Each control surface of a foam aeroplane needs a lever under it, to which a pushrod's fork is pinned. One shape should serve all six surfaces. That makes 24,000 a year.

Datum: the point on the surface's flat underside straight below the hinge line, Y aft, Z up.
- The surfaces are bevelled at the front. Flat underside begins at about Y 8.6 at the latest.
- The lever is fixed through the foam to a backing plate, 17 mm along the hinge and 12 mm deep, centred at Y 17. The plate takes two 2.2 mm screws, 10 mm apart along the hinge.
- The fork's slot is 2.9 mm wide, its pin 1.5 mm across.
- The pin must sit at Y 0, Z −10, so that up and down travel are equal.
- The pushrod pulls and pushes along Y with up to 18 N.
- Little flex: any give here is lost control.

The pin has to be under the hinge line, but the foam there is bevelled away. So the lever starts from a foot further aft and reaches forward and down to the pin.

The foot copies the backing plate, 17 × 12 mm and 2 mm thick, so that the two hold the foam evenly. It begins at Y 11, on the flat. Two 2.5 mm holes pass the screws.

The blade is 2.5 mm thick, with 0.2 mm of play on each side in the fork. It slopes up to the foot and is about 5 mm deep there, measured square to its slope. At that section 18 N on a lever of 7 mm gives 126 N mm, or about 12 MPa over a section modulus of 10.4 mm³. Stress is no issue; stiffness is why I take nylon with 30% glass.

It is moulded with the parting in the plane of the blade. The 1.6 mm pin hole is drilled afterwards in a jig, together with the screw holes, so the moulding tool needs no fine core pins.

CAD program (build123d, mm):

```python
"""Horn. Its hole lies under the hinge line"""

from build123d import *

LEFT, RIGHT = 1, -1
SIDES = (LEFT, RIGHT)
DRAFT = 2
HORN_HIGH, HORN_THICK, HORN_SEAT, HORN_PITCH, HORN_SCREW_HOLE, PIN_HOLE = 10, 2.5, 17, 10, 2.5, 1.6
PLATE_WIDTH = 17
PLATE_LENGTH = 12
PLATE_THICK = 2
ALONG_X = Rot(0, 90, 0)


def rect(u0, u1, v0, v1, more=0):
    return [(u0 - more, v0 - more), (u1 + more, v0 - more), (u1 + more, v1 + more), (u0 - more, v1 + more)]


def pocket(plane, outline, depth, radius=0, draft=DRAFT):
    """An outline raised from a plane, narrowing by its draft."""
    with BuildPart() as tool:
        with BuildSketch() as sketch:
            Polygon(*outline, align=None)
            if radius:
                fillet(sketch.vertices(), radius)
        extrude(amount=depth, taper=draft)
    return plane.location * tool.part


drilled = True

with BuildPart() as horn:
    with BuildSketch(Plane.YZ):
        with BuildLine():
            ThreePointArc((-2.5, -HORN_HIGH), (-0.7, -HORN_HIGH - 2.4), (2, -HORN_HIGH - 2))
            Polyline((2, -HORN_HIGH - 2), (HORN_SEAT + 5, -1), (HORN_SEAT - 5, -1), (-1.5, -HORN_HIGH + 2.5), (-2.5, -HORN_HIGH))
        make_face()
    extrude(amount=HORN_THICK / 2, both=True)
    foot = rect(HORN_SEAT - PLATE_LENGTH / 2, HORN_SEAT + PLATE_LENGTH / 2, -PLATE_THICK, 0, 0.02)
    add(pocket(Plane.YZ, foot, PLATE_WIDTH / 2, draft=0.55))
    mirror(about=Plane.YZ)
    if drilled:
        with Locations(Pos(0, 0, -HORN_HIGH) * ALONG_X):
            Cylinder(PIN_HOLE / 2, 2 * HORN_THICK, mode=Mode.SUBTRACT)
        with Locations(*[(side * HORN_PITCH / 2, HORN_SEAT) for side in SIDES]):
            Hole(HORN_SCREW_HOLE / 2)

result = horn.part
```
